After a vacuum pump is switched off, the user lets room air into it slowly by hand, without tools, and at all other times the same part must seal the opening. The opening is a G1/8 thread, 11 mm deep from a flat 22 mm spot face on the side of the aluminium base; round its mouth is a recess 13.4 mm in diameter and 1.15 mm deep, with an O-ring of 10 mm bore and 1.5 mm cord. Inside is fore-vacuum, outside clean room air at 5 to 40 °C, and 1,500 pumps a year each take one.

Fingers need something to grip and the air needs a narrow way in. A 20 mm knob, 10 mm tall, gives the grip, fits the 22 mm spot face and covers the O-ring. Screwed home, its flat underside squeezes the cord by 0.35 mm. Room air adds only about 104 mm² x 0.1 MPa = 10 N, so it still turns easily.

At 0.907 mm a turn, the seal starts to open after 0.35 / 0.907 = 0.4 of a turn. The air then has to pass along a flat on the stem, 3.6 mm from the axis. Without the flat, only the play in the thread would let air through, and that varies from screw to screw. How fast the pump fills is to be tested.

The stem is 9 mm long, so it cannot reach the end of the 11 mm thread before the knob seats. A 2 mm neck under the knob lets the thread run out.

It is turned from 6061-T6, the flat is milled, and it is anodised black.

CAD program (FreeCAD, mm):

```python
"""Vent screw. Its head shuts on an O-ring; unscrewed, it lets air in along the flat."""

import FreeCAD as App
import Part
from FreeCAD import Vector

LEAD_IN = 0.7
RELIEF = 2
G18_D = 9.73
G18_CORE = 8.8
KNOB_D, KNOB_H, VENT_STEM, VENT_FLAT, VENT_LAND = 20, 10, 9, 3.6, 0.3
VENT_NECK_D = G18_CORE - 0.4
VENT_SCREW = [
    (0, -VENT_STEM),
    (G18_D / 2 - LEAD_IN, -VENT_STEM),
    (G18_D / 2, -VENT_STEM + LEAD_IN),
    (G18_D / 2, -RELIEF),
    (VENT_NECK_D / 2, -RELIEF),
    (VENT_NECK_D / 2, 0),
    (KNOB_D / 2 - LEAD_IN, 0),
    (KNOB_D / 2, LEAD_IN),
    (KNOB_D / 2, KNOB_H - LEAD_IN),
    (KNOB_D / 2 - LEAD_IN, KNOB_H),
    (0, KNOB_H),
]


def half_section(corners):
    points = [Vector(r, 0, z) for r, z in corners]
    return Part.Face(Part.makePolygon(points + points[:1]))


screw = half_section(VENT_SCREW).revolve(Vector(0, 0, 0), Vector(0, 0, 1), 360)
screw = screw.cut(Part.makeBox(G18_D, G18_D, VENT_STEM,
                               Vector(-G18_D / 2, VENT_FLAT, -VENT_LAND - VENT_STEM)))

result = screw
Part.show(result)
```
